- Joins the two ground clips of a twin outlet to a ground bus, and takes the screw that holds the outlet to its panel. Datum: the screw's axis, on the plastic floor; mm.
- Screw: 6-32, coming from above, pulled with up to 108 N. A plastic tube 8 mm across presses on the strap round it.
- Clips: flat-bottomed, each held by a 2 mm rivet, at x = -28.15 and 10.75.
- Bus: 2 mm copper wire along x at y = 0, z = -5.2, soldered.
- Channel: 8.8 wide, but 3.5 wide from x = -23.7 to -5.5, where live springs stand on both sides. It ends at x = -31.5 and 17.4.
- The floor is 1.8 thick and can be opened where needed.
- Dry air; 160,000 a year.

Nothing here has to spring, so plain DC01 steel will do, and it takes a thread better than soft copper. It is 2 mm thick, stamped in a progressive die and tinned so that the bus solders to it.

Two millimetres is only two and a half turns of a 6-32 thread. The hole is therefore drawn into a collar 1.4 mm deep on the underside, which gives 3.4 mm, a little over four turns. The collar drops into an opening in the floor.

The strap is 8.5 mm wide at the clips and the screw, and necks to 3.2 mm where the live springs stand. At full width it would run into the wall between them. The neck keeps 6.4 mm² of steel, and its corners are rounded.

At the right end a tail as wide as the strap turns down through the floor, with a 2.2 mm hole for the bus wire. Two 2.1 mm holes take the clips' rivets.

CAD program (CadQuery, mm):

```python
"""Ground strap."""

import cadquery as cq

PAIR = 38.9
BLADE_X = 3.2
PIN_OFF = 11.9
PIN_X = BLADE_X - PIN_OFF
OUTLETS = (-PAIR / 2, PAIR / 2)
FLOOR_Z = -21.1  # this and BUS_Z count from the panel's inner side; the strap is drawn from the floor
SCREW_D = 3.5
CLIP_X = [x + PIN_X for x in OUTLETS]
STRAP_T, STRAP_R, STRAP_COLLAR = 2, 1, 1.4  # sheet and collar give 3.4 of thread
STRAP_W, NECK_W, STRAP_NECK = 8.5, 3.2, (-24.9, -4.3)
STRAP_START, STRAP_END = CLIP_X[0] - 3.2, CLIP_X[1] + 3.5
RIVET_HOLE = 2.1
BUS_HOLE = 2.2
BUS_Z = -26.3
TAIL_TIP = 3.2
TAIL_L = FLOOR_Z - BUS_Z + TAIL_TIP


def solder_tail(end, y, width, thickness, radius):
    """Solder tail that bends down from the end of a bar."""
    inner = end + radius
    outer = inner + thickness
    tail = (
        cq.Workplane("XZ", origin=(0, y, 0))
        .moveTo(end - 1, 0)
        .lineTo(end, 0)
        .tangentArcPoint((inner, -radius), relative=False)
        .lineTo(inner, -TAIL_L)
        .lineTo(outer, -TAIL_L)
        .lineTo(outer, -radius)
        .tangentArcPoint((end, thickness), relative=False)
        .lineTo(end - 1, thickness)
        .close()
        .extrude(width / 2, both=True)
    )
    hole = (
        cq.Workplane("YZ", origin=(end, y, TAIL_TIP - TAIL_L))
        .circle(BUS_HOLE / 2)
        .extrude(radius + thickness + 1)
    )
    return tail.cut(hole)


def strap_bar():
    notches = (
        cq.Workplane("XY", origin=(sum(STRAP_NECK) / 2, 0, 0))
        .rarray(1, NECK_W + STRAP_W, 1, 2)
        .rect(STRAP_NECK[1] - STRAP_NECK[0], STRAP_W)
        .extrude(STRAP_T)
    )
    return (
        cq.Workplane("XY", origin=(STRAP_START, 0, 0))
        .box(STRAP_END - STRAP_START, STRAP_W, STRAP_T, centered=(False, True, False))
        .cut(notches)
        .edges("|Z")
        .filter(lambda e: STRAP_START + 1 < e.Center().x < 0)
        .fillet(STRAP_T / 2)
    )


collar = cq.Workplane("XY").circle((SCREW_D + STRAP_T) / 2).extrude(-STRAP_COLLAR)

result = (
    strap_bar()
    .union(solder_tail(STRAP_END, 0, STRAP_W, STRAP_T, STRAP_R))
    .union(collar)
    .faces(">Z")
    .workplane(origin=(0, 0, 0))
    .hole(SCREW_D)
    .pushPoints([(x, 0) for x in CLIP_X])
    .hole(RIVET_HOLE)
)
```
